One ear of a toy robot is a knob with which a two-year-old turns the eyes.

Distances run from the outer face of the head's ear collar, inward negative.

- Collar: bore 32.8 mm, outside 36.4 mm, from 0 to -6 mm. It is split, and closes round the ear from front and rear.
- Eye shaft: 4.6 mm square, ending at -2.5 mm. It has its own bearings, in which this end can shift about 0.3 mm to each side, and must not be loaded sideways by the knob.
- The eye on that shaft ends at -14.1 mm.
- Turning takes about 0.015 N m, without end stops.
- The ear must stay on under a 70 N pull.
- It gets sucked, dropped and wiped, so no sharp edges or paint.

The collar closes round the ear, so a groove holds it better than any clip. The neck runs with 0.15 mm of radial play, and behind it a flange of 17.7 mm radius overlaps the 16.4 mm bore by 1.3 mm all round. Two side cores in the mould form that groove.

A central hub reaches in to -13.6 mm, 0.5 mm short of the eye, and takes 11 mm of the shaft. Its square socket is 5.0 mm at the mouth, 0.4 mm loose, and narrows by its draft to 4.79 mm at the shaft's end. That leaves 0.09 mm a side there, less than the neck's 0.15 mm, so a sideways push meets the shaft first. The shaft's end need only give way by the other 0.06 mm, and has 0.3 mm in its bearings, so the collar carries the knob and the shaft feels little but the twist.

Six drop-shaped grips stand round the face for small fingers. Each is cored from behind with a 3 mm pin, because a solid lump would sink and mark the gloss. The knob is hollow ABS, coloured through. Its walls are near 2 mm at the middle, but grow to 3.5 mm at the rim, which laps the collar. That ring can sink too: it needs a longer holding pressure, and the first mouldings must be looked over there for marks.

The part in CadQuery (millimetres):

```python
"""Grip ear."""

import math
import cadquery as cq

WALL = 2.0
LIMB_WALL = 1.8
PIN_DRAFT = 0.55
PLAY = 0.15  # on the radius of a journal
LEAD_IN = 0.5
FAR = 45  # above the whole ear
COLLAR_END = 44.5
COLLAR_BORE = 16.4
COLLAR_INSIDE = 38.5
EAR_R, EAR_RIM, EAR_H, EAR_GAP = 18, 6, 11, 0.3
EAR_FLANGE_R = 17.7
EAR_HUB_D = 9
GRIPS, GRIP_R, GRIP_AT = 6, 3.7, 11.4
DRUM_FROM = 8.4
DRUM_W = 22
SHAFT_SQUARE = 4.6
EAR_FLANGE_TOP = COLLAR_INSIDE - COLLAR_END - 0.45
EAR_HUB_END = DRUM_FROM + DRUM_W - COLLAR_END + 0.5
ABOVE = cq.Workplane("XY").box(400, 400, 100, centered=(True, True, False))


def tan(degrees):
    return math.tan(math.radians(degrees))


def turned(profile):
    """A body of revolution about Z from corners (radius, z) or (radius, z, corner radius)."""
    spots = [cq.Vector(p[0], p[1]) for p in profile]
    path = cq.Workplane("XZ").moveTo(*profile[0][:2])
    for k in range(1, len(profile)):
        spot = spots[k]
        if len(profile[k]) < 3:
            path = path.lineTo(spot.x, spot.y)
            continue
        r = profile[k][2]
        back = (spots[k - 1] - spot).normalized()
        on = (spots[(k + 1) % len(spots)] - spot).normalized()
        half = back.getAngle(on) / 2
        a = spot + back * (r / math.tan(half))
        b = spot + on * (r / math.tan(half))
        middle = spot + (back + on).normalized() * (r / math.sin(half) - r)
        path = path.lineTo(a.x, a.y).threePointArc((middle.x, middle.y), (b.x, b.y))
    return path.close().revolve(360, (0, 0, 0), (0, 1, 0))


def peg(at, d, z0, z1, draft):
    """A round peg, d across at z0."""
    height = z1 - z0
    cone = cq.Solid.makeCone(d / 2, d / 2 - height * tan(draft), height, cq.Vector(at[0], at[1], z0))
    return cq.Workplane(obj=cone)


def ear_blank():
    """The knob with its neck, flange and hub; Z = 0 is the end of the head's collar."""
    neck, foot = COLLAR_BORE - PLAY, EAR_FLANGE_TOP - LIMB_WALL
    return turned([
        (0, EAR_HUB_END),
        (EAR_HUB_D / 2, EAR_HUB_END),
        (EAR_HUB_D / 2 + 0.3, EAR_H - WALL, 0.5),
        (10, EAR_H - WALL - 0.6, 8),
        (neck - 1.9, EAR_RIM - 1, 2),
        (neck - 1.6, foot),
        (EAR_FLANGE_R, foot),
        (EAR_FLANGE_R, EAR_FLANGE_TOP - LEAD_IN),
        (EAR_FLANGE_R - LEAD_IN, EAR_FLANGE_TOP),
        (neck, EAR_FLANGE_TOP),
        (neck, EAR_GAP),
        (EAR_R, EAR_GAP),
        (EAR_R - 0.2, EAR_RIM + 0.8, 3),
        (10.5, EAR_H - 0.3, 12),
        (0, EAR_H),
    ])


drop = turned([(0, -8.2), (1.3, -7.6, 1), (GRIP_R + 0.5, 2.4, GRIP_R - 0.2), (0, GRIP_R + 0.7)])
drop = (
    drop.rotate((0, 0, 0), (0, 1, 0), 90)
    .intersect(ABOVE)
    .rotate((0, 0, 0), (0, 1, 0), 5)
    .translate((GRIP_AT, 0, EAR_H - 1.5))
)
root = cq.Solid.extrudeLinear(drop.faces("%PLANE").val(), cq.Vector(0, 0, -4))
grip = drop.union(cq.Workplane(obj=root)).intersect(
    turned([(0, EAR_H - 1), (10, EAR_H - 1.6), (16.6, EAR_RIM), (16.6, FAR), (0, FAR)])
)
core = peg((GRIP_AT + 1, 0), 3, EAR_RIM - 2, EAR_H - 0.8, 3)

ear = ear_blank()
angles = [(k + 0.5) * 360 / GRIPS for k in range(GRIPS)]
for angle in angles:
    ear = ear.union(grip.rotate((0, 0, 0), (0, 0, 1), angle))
for angle in angles:
    ear = ear.cut(core.rotate((0, 0, 0), (0, 0, 1), angle))

# The socket is loose on the shaft, so that the head's collar carries the knob
socket = (
    cq.Workplane("XY", origin=(0, 0, EAR_HUB_END))
    .rect(SHAFT_SQUARE + 0.4, SHAFT_SQUARE + 0.4)
    .extrude(EAR_H - WALL - EAR_HUB_END, taper=PIN_DRAFT)
)

result = ear.cut(socket)
```
